One of a robot's wrist motors drives a shaft by a toothed belt, and the belt has to be tightened by moving the motor. Design the piece that carries it.

Datum: the driven shaft, x=y=0, on the flat top of an aluminium bracket. The motor's middle is 75 mm away at 56° from x, and needs 2 mm of travel each way along that line. Its flange is 60 mm square and 8 mm thick, with a 50 mm pilot and four M5×16 screws on a 70 mm circle at 45°. The motor stands on top, and its 37 mm pulley hangs down through your piece.

M6 screws with washers go down through your piece and the bracket, into a tapped plate beneath, at (2, 58), (2, 73) and (62, 20). A tower of the bracket fills the corner up to x=49, y=30, where its own corner is rounded to 4 mm. From it an M4 jack screw pushes in +y, at x=43 and 5 mm above the datum face. Stay within x=80 and y=98. Belt force: 200 N at peak. 300 a year.

A flat plate is enough: it sits on the bracket, and the motor stands on it. I mill it from 6061-T6 in two set-ups, 10 mm thick. The M5 screws then find 8 mm of thread, and the jack screw meets the middle of the edge.

The 50 mm bore goes right through. It centres the motor and lets the 37 mm pulley pass, so motor, plate and pulley come out together.

Three slots, 10.6 × 6.6 mm, lie at 56°. They give the 4 mm of travel and guide the plate along the belt's line, although the jack screw pushes in y. Once tight, three M6 at about 9 kN each hold some 4 kN by friction, against 200 N from the belt. The jack screw only sets the tension.

The outline steps round the tower. Its edge at y=32 stands 2 mm off; at the slack end the plate moves 1.7 mm toward the tower and still clears it.

The part in FreeCAD (millimetres):

```python
"""Motor slide."""

import math
import FreeCAD as App
import Part
from FreeCAD import Vector

WRIST_MOTOR_R = 75
WRIST_MOTOR_ANGLE = 56
SLIDE_T = 10
SLIDE_TRAVEL = 4
SMALL_PILOT, SMALL_PCD, SMALL_SCREW = 50, 70, 5
CLEAR = {3: 3.4, 4: 4.5, 5: 5.5, 6: 6.6, 8: 9, 10: 11, 12: 13}
LEAD_IN = 0.5


def polar(r, angle):
    return r * math.cos(math.radians(angle)), r * math.sin(math.radians(angle))


def ring(d, count):
    return [polar(d / 2, 180 / count + 360 * k / count) for k in range(count)]


def corners(points):
    """Each corner (x, y, radius) of an outline as the start, middle and end of its arc."""
    out = []
    for before, here, after in zip(points[-1:] + points[:-1], points, points[1:] + points[:1]):
        p, r = Vector(here[0], here[1], 0), here[2]
        u = (Vector(before[0], before[1], 0) - p).normalize()
        v = (Vector(after[0], after[1], 0) - p).normalize()
        half = u.getAngle(v) / 2
        middle = (u + v).normalize() * (r / math.sin(half) - r)
        out.append((p + u * (r / math.tan(half)), p + middle, p + v * (r / math.tan(half))))
    return out


def sketch(points):
    arcs, edges = corners(points), []
    for arc, following in zip(arcs, arcs[1:] + arcs[:1]):
        edges.append(Part.Arc(*arc).toShape())
        edges.append(Part.LineSegment(arc[-1], following[0]).toShape())
    return Part.Face(Part.Wire(edges))


def oblong(w, h):
    x, r = (w - h) / 2, h / 2
    return Part.Face(Part.Wire([
        Part.LineSegment(Vector(-x, -r, 0), Vector(x, -r, 0)).toShape(),
        Part.Arc(Vector(x, -r, 0), Vector(x + r, 0, 0), Vector(x, r, 0)).toShape(),
        Part.LineSegment(Vector(x, r, 0), Vector(-x, r, 0)).toShape(),
        Part.Arc(Vector(-x, r, 0), Vector(-x - r, 0, 0), Vector(-x, -r, 0)).toShape(),
    ]))


MOTOR_5_AT = polar(WRIST_MOTOR_R, WRIST_MOTOR_ANGLE)
SLIDE_SCREWS = [(2, 58), (2, 73), (62, 20)]
SLIDE_EDGE = 32  # motor 5 stands on a slide, which a jack screw moves to tighten the belt
SLIDE_OUTLINE = [(-6, 48, 6), (10, SLIDE_EDGE, 6), (53, SLIDE_EDGE, 6), (53, 10, 5), (73, 10, 5), (73, 93, 6), (10, 93, 6), (-6, 82, 6)]
SLIDE_SLOT = oblong(CLEAR[6] + SLIDE_TRAVEL, CLEAR[6])
MOTOR_5_SCREWS = ring(SMALL_PCD, 4)

slide = sketch(SLIDE_OUTLINE).extrude(Vector(0, 0, SLIDE_T))

x, y = MOTOR_5_AT
pilot_r = SMALL_PILOT / 2
slide = slide.cut(Part.makeCylinder(pilot_r, SLIDE_T, Vector(x, y, 0)))
slide = slide.cut(Part.makeCone(pilot_r, pilot_r + LEAD_IN, LEAD_IN, Vector(x, y, SLIDE_T - LEAD_IN)))

for sx, sy in SLIDE_SCREWS:
    slot = SLIDE_SLOT.extrude(Vector(0, 0, SLIDE_T))
    slot.Placement = App.Placement(Vector(sx, sy, 0), App.Rotation(Vector(0, 0, 1), WRIST_MOTOR_ANGLE))
    slide = slide.cut(slot)

for dx, dy in MOTOR_5_SCREWS:
    slide = slide.cut(Part.makeCylinder(SMALL_SCREW / 2, SLIDE_T, Vector(x + dx, y + dy, 0)))

result = slide
Part.show(result)
```
